- Part: one of two side plates of a robot's forearm; the other one takes the drive rod.
- Datum: the elbow axis on the plate's inner face; coordinates (along, up) in mm.
- Pivots at (0, 0) and (185, 0), each a flanged ball bearing 8 × 12 × 3.5 mm with a flange 13.6 × 0.8 mm. Spacers clamp the inner rings, so each bearing's inside face must lie flush with the plate's inner face.
- Four ties hold the plates 30 mm apart, at (44, −0.5), (127, −0.5), (44, 47) and (145, 47). Each has two M3 threads 10 mm apart.
- A cover is screwed on with M3 at (59, 47) and (130, 47).
- The upper arm's plate passes 6 mm outside the inner face.
- Worst load: 70 N upward at the wrist, 13 N m at the elbow.
- Its mass is carried by the motors in every move. Indoors, 300 a year.

The bearings set the thickness. They are 3.5 mm wide, so a 4 mm plate takes them whole and leaves 2 mm to the upper arm.

To bring the bearing flush, its flange drops into a pocket 14 mm across and 0.8 mm deep on the inner side. The seat behind is reamed to 11.99 mm, a light press that doesn't squeeze the small ring.

The plate is 55 mm deep. Even if it took the full 13 N m alone, the stress beside a slot would be about 7 MPa. Two slots of 60 × 24 mm save 28 g that the motors would otherwise lift. The outline swells to a 31 mm radius round a point 12 mm above the elbow axis and narrows to 13.5 mm at the wrist.

The plate is laser-cut from 6061-T6. Both bearing seats are reamed in one set-up with the tie holes, because the 185 mm between them must match the opposite plate, or the axles would bind.

The model, in build123d:

```python
"""Forearm plate. Inner face on z = 0."""

import math
from build123d import *

ARM = 185  # between the pivots of upper arm, forearm and all three rods
CRANK, TAIL_ANGLE = 37.5, 157.5  # length of the tail, which only the other plate has, to the drive rod's pin; its angle to the forearm
STRETCH = 155  # widest angle between the arms
CLEAR = {2: 2.4, 2.5: 2.9, 3: 3.4, 4: 4.5, 5: 5.5, 6: 6.6}
LEAD = 0.3
PRESS = 0.01
OVERRUN = 2  # degrees from the end of a range to its stop
SPUR_L, SPUR_H = 39, 5  # at full stretch a spur on the forearm's tail lands on a tie of the upper arm
PLATE_T = 4
EDGE_LOW, EDGE_HIGH = -4, 51
SLOT_W, SLOT_L, SLOT_V = 24, 60, 22.5
FORE_SLOTS = (55.5, 129.5)
FORE_EYES = (24, 91, 158)
EYE_V = 38
EYE_D = 3
FORE_HEAD, FORE_HEAD_R, FORE_CORNER, NOSE_U, NOSE_BOSS = (0, 12), 31, 2, 172, 13.5
CORNER_R, NOSE_R, BLEND_R, LUG_R = 5, 12, 10, 8
TIE_T = 6
TIE_PITCH = 10
FORE_TIES = ((44, -0.5), (127, -0.5), (44, 47), (145, 47))
COVER_SCREW = 15
LINK_T = 6
BIG, SMALL, TOOL = (8, 12, 3.5, 13.6, 0.8), (4, 13, 5, 15, 1), (7, 11, 3, 12.2, 0.6)  # MF128ZZ, F624ZZ, MF117ZZ: bore, outside, width, flange, its thickness
IDLE, ROCK = (15, 21, 4, 23, 0.8), (8, 14, 4, 15.6, 0.8)  # F6702ZZ at the shoulder and MF148ZZ in the rocker
FLANGE_SEAT = 14
BIG_SEAT, SMALL_SEAT, TOOL_SEAT, IDLE_SEAT, ROCK_SEAT = (size[1] - PRESS for size in (BIG, SMALL, TOOL, IDLE, ROCK))


def polar(length, angle, start=(0, 0)):
    return start[0] + length * math.cos(math.radians(angle)), start[1] + length * math.sin(math.radians(angle))


def turned(point, angle):
    return tuple(Vector(*point).rotate(Axis.Z, angle))[:2]


def tangents(a, ra, b, rb):
    """Corners of the band that joins two circles, anticlockwise."""
    way = math.degrees(math.atan2(b[1] - a[1], b[0] - a[0]))
    lean = math.degrees(math.acos((ra - rb) / math.dist(a, b)))
    return [polar(ra, way - lean, a), polar(rb, way - lean, b), polar(rb, way + lean, b), polar(ra, way + lean, a)]


def near(shapes, *points):
    return [min(shapes, key=lambda s: (s.center() - Vector(*p)).length) for p in points]


def seat(d, depth):
    """A reamed bore with its lead-in, down from z = 0."""
    with BuildPart() as bore:
        Cylinder(d / 2, depth, align=HANG)
        Cone(d / 2, d / 2 + LEAD, LEAD, align=HANG)
    return bore.part


def facing(at, way):
    return Location(Plane(at, z_dir=way))


HANG = (Align.CENTER, Align.CENTER, Align.MAX)
DOWN = (0, 0, -1)


def tie_screws(ties):
    return [(u + s * TIE_PITCH / 2, v) for u, v in ties for s in (-1, 1)]


def cover_screws(ties):
    return [(ties[2][0] + COVER_SCREW, ties[2][1]), (ties[3][0] - COVER_SCREW, ties[3][1])]


TAIL = polar(CRANK, TAIL_ANGLE)
SPUR = [turned(p, 180 - STRETCH - OVERRUN) for p in ((-SPUR_L, TIE_T / 2 + SPUR_H), (-SPUR_L, TIE_T / 2), (0, TIE_T / 2))]


def fore_outline(tail):
    with BuildSketch() as outline:
        nose = (NOSE_U, EDGE_HIGH)
        Polygon((FORE_CORNER, EDGE_LOW), (ARM, EDGE_LOW), tangents((ARM, 0), NOSE_BOSS, nose, 0)[0], nose, (FORE_CORNER, EDGE_HIGH), align=None)
        with Locations((ARM, 0)):
            Circle(NOSE_BOSS)
        with Locations(FORE_HEAD):
            Circle(FORE_HEAD_R)
        if tail:
            Polygon(*tangents(FORE_HEAD, FORE_HEAD_R, TAIL, LUG_R), align=None)
            with Locations(TAIL):
                Circle(LUG_R)
            Polygon(TAIL, *SPUR, align=None)
        fillet(near(outline.vertices(), nose), NOSE_R)
        fillet(near(outline.vertices(), (FORE_CORNER, EDGE_HIGH), (FORE_HEAD_R, EDGE_LOW)), CORNER_R)
        fillet(near(outline.vertices(), (ARM - NOSE_BOSS, EDGE_LOW)), BLEND_R)
        with Locations(*[(u, SLOT_V) for u in FORE_SLOTS]):
            SlotOverall(SLOT_L, SLOT_W, mode=Mode.SUBTRACT)
    return outline.sketch


def arm_plate(outline, ties, eyes):
    with BuildPart() as plate:
        extrude(outline, amount=PLATE_T)
        for places, d in ((tie_screws(ties), CLEAR[3]), (cover_screws(ties), 3), ([(u, EYE_V) for u in eyes], EYE_D)):
            with Locations(*places):
                Hole(d / 2)
    return plate.part


def sunk_seat(depth):
    """A bearing's seat under the pocket for its flange, down from z = 0."""
    with BuildPart() as bore:
        Cylinder(FLANGE_SEAT / 2, depth, align=HANG)
        with Locations((0, 0, -depth)):
            add(seat(BIG_SEAT, LINK_T))
    return bore.part


with BuildPart() as plate:
    add(arm_plate(fore_outline(False), FORE_TIES, FORE_EYES))
    with Locations(facing((0, 0, 0), DOWN), facing((ARM, 0, 0), DOWN)):
        add(sunk_seat(BIG[4]), mode=Mode.SUBTRACT)

result = plate.part
```
